A potted switch on a clamp cylinder has its case open at the rear and along the underside, and this piece closes the rear round the lead. Measured from the case's rear face, the opening is 6.5 mm wide at the bottom, 6.2 mm at the top and 13 mm high. The 1 mm roof above it has a slot 5.6 mm wide that runs 8 mm forward. The circuit board, 1 mm thick and 12 mm high, stands on edge in the middle of the opening, 0.9 mm above the case's underside, and ends 1.8 mm inside. The lead is 5.5 mm thick, with its centre 8.5 mm above the case's underside, and its two cores are soldered to the board outside the case. Liquid resin is poured in through the open underside, in front of the piece, and must not run out. The lead swings with the cylinder, and the switch is rated IP67. We need 8,000 a year.

The lead bends and the case doesn't, so the closure is soft: chloroprene, pressed in a two-part mould that opens along the lead. It goes on the lead before soldering, and then slides into the case with the board.

A 2.7 mm thick stopper fills the opening and dams the resin. A tail on top fills the roof's slot. A slot 0.9 mm deep in the stopper's face takes the end of the board and keeps it upright while the resin sets.

Outside the case a sleeve runs 4.5 mm along the lead and tapers slightly to 7.6 mm, to soften the bend. Its bore is 5.3 mm, so it is stretched over the 5.5 mm sheath, and it is glued there and to the case. The bore narrows to 4.4 mm further in. That passes the stripped cores and gives the sheath a step to stop on.

CAD program (FreeCAD, mm):

```python
"""Lead bush. It stops the case's rear, holds the board's end in a slot, and grips the lead.

The origin is the middle of the lower edge of the case's front end, its nose. y points up to the roof, and z to the rear face, which lies at z = 31.
"""

import math
import FreeCAD as App
import Part
from FreeCAD import Vector

CASE_L, CASE_W, CASE_H, CASE_WALL, CASE_DRAFT = 31, 8.5, 14, 1, 0.6
LEAD_D, LEAD_Y, SLEEVE_D, SLEEVE_L = 5.5, 8.5, 7.6, 4.5
TAIL_W, TAIL_Z, TAIL_R = 5.6, 23, 2  # the bush's tail closes a cut-out in the roof
STOPPER_Z, CORES_HOLE_D, SHEATH_Z = 28.3, 4.4, 31.8  # where the bush begins in the case, and the sheath in the bush
LEAD_GRIP = 0.2  # the bush is stretched over the sheath and glued to it
BOARD_L, BOARD_H, BOARD_T, BOARD_Y, BOARD_Z = 21.5, 12, 1, 0.9, 7.7
GUIDE_PLAY = 0.1

# the stopper fills the rear end of the case's drafted hollow
roof = CASE_H - CASE_WALL
low_x = CASE_W / 2 - CASE_WALL
high_x = low_x - roof * math.tan(math.radians(CASE_DRAFT))
profile = Part.makePolygon([
    Vector(-low_x, 0, STOPPER_Z),
    Vector(low_x, 0, STOPPER_Z),
    Vector(high_x, roof, STOPPER_Z),
    Vector(-high_x, roof, STOPPER_Z),
    Vector(-low_x, 0, STOPPER_Z),
])
stopper = Part.Face(profile).extrude(Vector(0, 0, CASE_L - STOPPER_Z))
middle_z = (STOPPER_Z + CASE_L) / 2
roof_edges = [e for e in stopper.Edges
              if abs(e.CenterOfMass.y - roof) < 1e-4 and abs(e.CenterOfMass.z - middle_z) < 1e-4]
stopper = stopper.makeFillet(CASE_WALL * 0.3, roof_edges)

# the tail, with its front corners rounded
tail = Part.makeBox(TAIL_W, CASE_WALL, CASE_L - TAIL_Z, Vector(-TAIL_W / 2, roof, TAIL_Z))
tail_corners = [e for e in tail.Edges
                if abs(e.CenterOfMass.z - TAIL_Z) < 1e-4 and abs(e.CenterOfMass.x) > TAIL_W / 4]
tail = tail.makeFillet(TAIL_R, tail_corners)

sleeve = Part.makeCone(SLEEVE_D / 2 + 0.1, SLEEVE_D / 2, SLEEVE_L, Vector(0, LEAD_Y, CASE_L))
bush = stopper.fuse(tail).fuse(sleeve).removeSplitter()

board_room = Part.makeBox(BOARD_T, BOARD_H + GUIDE_PLAY, BOARD_L, Vector(-BOARD_T / 2, BOARD_Y, BOARD_Z))
bush = bush.cut(board_room)

# a stepped hole for the sheath and the cores
mouth = CASE_L + SLEEVE_L
sheath_hole = Part.makeCylinder((LEAD_D - LEAD_GRIP) / 2, mouth - SHEATH_Z + 1, Vector(0, LEAD_Y, SHEATH_Z))
cores_hole = Part.makeCylinder(CORES_HOLE_D / 2, mouth - STOPPER_Z, Vector(0, LEAD_Y, STOPPER_Z))
bush = bush.cut(sheath_hole).cut(cores_hole)

result = bush.removeSplitter()
Part.show(result)
```
